Above the flight controller of a small drone sits a light plastic cap with the radio receiver under it. Four posts carry the cap, at the corners of a 30.5 mm square, and each also clamps the boards below by acting as the top nut of their long screw.

Take z = 0 on top of the rubber grommet in the flight controller, where the post stands. The grommet is 5.5 mm across there. An M3 screw comes up through it and ends at z = 4.4. The underside of the cap must lie at z = 14.9. From above, an M2 x 8 screw passes the cap, which is 3 mm thick.

The post has to be turned and held with a small spanner between other parts. Loads are slight, but there is vibration from four fans, so both screws come with a nylon patch that keeps them from working loose. Make 80 a year, with as few operations as you can.

Since a spanner has to turn it, I start from hexagon bar, 6 mm across flats, in 6061. It needs no turning: saw it to 14.9 mm, then drill and tap both ends in a jig.

The lower end is M3 with 5.2 mm of thread for the 4.4 mm of screw that arrives. The upper end is M2 with 5.7 mm for the 5 mm that an M2 x 8 leaves below a 3 mm cap. Both screws therefore pull tight before they run out of thread.

Each hole is drilled 1 mm deeper than its thread for the tap's run-out. With the drill points the two holes take 14.1 of the 14.9 mm, so they don't meet and a screw from one end can't foul the other. At 6 mm across flats the post also covers the top of the grommet.

The part in build123d (millimetres):

```python
"""Stack post."""

import math
from build123d import *

TAP_DRILL = 2.5
DRILL_POINT = 118
DECK_Z = 54
WALL = 3
CAP_TOP = 96.5
CAP_THICK = 3
BOARD_T = 1.6
GROMMET_LIP = 1.5
SPACER_L = 12
NUT_H = 2.4
HEAD_POCKET_H = 2
COLLAR_WEB = 2
POST_AF, POST_M3, POST_M2, POST_RUN_OUT = 6, 5.2, 5.7, 1
GROMMET_H = BOARD_T + 2 * GROMMET_LIP
STACK_HEAD_Z = DECK_Z - WALL + HEAD_POCKET_H
STACK_NUT_Z = STACK_HEAD_Z + COLLAR_WEB
ESC_Z = STACK_NUT_Z + NUT_H + GROMMET_LIP
FC_Z = ESC_Z + GROMMET_H + SPACER_L
POST_Z = FC_Z + BOARD_T + GROMMET_LIP
POST_L = CAP_TOP - CAP_THICK - POST_Z


def point_depth(d):
    """The height of a drill's point."""
    return d / 2 / math.tan(math.radians(DRILL_POINT / 2))


with BuildPart() as post:
    with BuildSketch():
        RegularPolygon(POST_AF / 2, 6, major_radius=False)
    extrude(amount=POST_L)
    with BuildSketch(Plane.XZ):
        for d, core, deep, end, way in ((3, TAP_DRILL, POST_M3, 0, 1), (2, 1.6, POST_M2, POST_L, -1)):
            drilled = deep + POST_RUN_OUT
            hole = [(0, 0), (d / 2, 0), (d / 2, deep), (core / 2, deep), (core / 2, drilled), (0, drilled + point_depth(core))]
            Polygon(*[(r, end + way * z) for r, z in hole][::way], align=None)
    revolve(axis=Axis.Z, mode=Mode.SUBTRACT)

result = post.part
```
